Design the part that joins a rotating microplate holder to its motor coupling: one per machine, 1,000 a year. The holder is a 2.5 mm aluminium plate, turning about an axis in its mid-plane. Datum: the middle of its end edge, x outward along the axis, y across the plate.

- **Plate:** 3.2 mm holes at (-4.5, 0), (-11, 0) and (-7.75, -5.5). A notch in the edge, 8.6 mm wide and 1.5 mm deep, is centred on the axis. Nests on both faces begin 20 mm in.
- **Coupling:** 8.03 mm bore from x = 1 to 8. A 3 mm steel pin crosses it at x = 4.5, square to the plate.

A spring pushes the holder onto the coupling with 10 N. We want no turning play, and 6.5 mm of travel back must free the holder. The joint carries 9 N of weight and at most 0.89 N m, either way. It gets washed, and wiped with 70% ethanol.

The stub must drive without play, yet slide out within 6.5 mm. It is turned from stainless steel 303, which stands the washing, then milled and tapped.

The 7.9 mm journal is 7 mm long, so 6 mm sits in the coupling and the travel clears it by 0.5 mm. Its slot tapers 5 degrees a side. The spring seats both flanks on the pin, which stays 0.9 mm off the slot's root. At 0.89 N m the pin bears at points up to 7.3 mm apart, with 0.89 / 0.0073 = 122 N at each. The flanks then push back with 2 x 122 x tan 5° = 21 N against the spring's 10 N, so friction must hold the rest. That is to be tested.

The 18 mm head is milled flat 1.25 mm below the axis, which puts the plate's mid-plane on the axis. Three M3 screws through the plate hold it. A tongue in the notch joins the journal to the head over 5.2 mm of its height; without it, only 2.7 mm would be joined.

The part in OpenSCAD (millimetres):

```openscad
// Drive stub. The origin is the brief's datum, but z runs outward along the axis (the brief's x),
// x across the plate (the brief's y) and y square to the plate, with the head on the -y side.

$fn = 96;
eps = 0.01;

CHAMFER = 0.5;
HOLDER_T = 2.5;
STUB_HEAD_D = 18;
STUB_HEAD_L = 14.5;
TONGUE_W = 8;
TONGUE_L = 1.2;
STUB_HOLES = [[4.5, 0], [11, 0], [7.75, -5.5]];  // [below the head's top, across]
STUB_HOLE_D = 3;
DRIVE_STUB_D = 7.9;
DRIVE_STUB_L = 7;
PIN_D = 3;
PIN_AT = 4.5;
SLOT_TAPER = 5;  // degrees a side: the spring behind the holder wedges both flanks on the pin, clear of the slot's root
SLOT_SPARE = 1;
SLOT_ROOT = PIN_AT - SLOT_SPARE;
SLOT_R = PIN_D / 2 - SLOT_SPARE * sin(SLOT_TAPER);

// A rod from z0 to z1 with a chamfered top rim.
module rod(d, z0, z1) {
    rotate_extrude()
        polygon([
            [0, z0],
            [d / 2, z0],
            [d / 2, z1 - CHAMFER],
            [d / 2 - CHAMFER, z1],
            [0, z1]
        ]);
}

// One flank of the drive slot, from its round root to beyond the stub's tip, as [across, along].
function slot_flank(length) =
    let (
        a = SLOT_TAPER,
        end = length + 1.5,
        along = SLOT_ROOT - SLOT_R * sin(a),
        across = SLOT_R * cos(a)
    )
    [[across, along], [across + (end - along) * tan(a), end]];

module head() {
    difference() {
        rod(STUB_HEAD_D, -STUB_HEAD_L, 0);
        translate([-STUB_HEAD_D / 2 - eps, -HOLDER_T / 2, -STUB_HEAD_L - eps])
            cube([STUB_HEAD_D + 2 * eps, STUB_HEAD_D, STUB_HEAD_L + 2 * eps]);
    }
}

// A tongue that lies in the holder's notch, rooted in the head.
module tongue() {
    translate([-TONGUE_W / 2, -HOLDER_T, -TONGUE_L])
        cube([TONGUE_W, HOLDER_T * 1.5, TONGUE_L]);
}

module holes() {
    rotate([90, 0, 0])
        for (p = STUB_HOLES)
            translate([p[1], -p[0], 0])
                cylinder(d = STUB_HOLE_D, h = 2 * STUB_HEAD_D, center = true);
}

module slot(d, length) {
    flank = slot_flank(length);
    rotate([90, 0, 0])
        linear_extrude(height = 2 * d, center = true)
            hull() {
                translate([0, SLOT_ROOT])
                    circle(r = SLOT_R);
                polygon([
                    flank[0],
                    flank[1],
                    [-flank[1][0], flank[1][1]],
                    [-flank[0][0], flank[0][1]]
                ]);
            }
}

difference() {
    union() {
        head();
        rod(DRIVE_STUB_D, 0, DRIVE_STUB_L);
        tongue();
    }
    holes();
    slot(DRIVE_STUB_D, DRIVE_STUB_L);
}
```
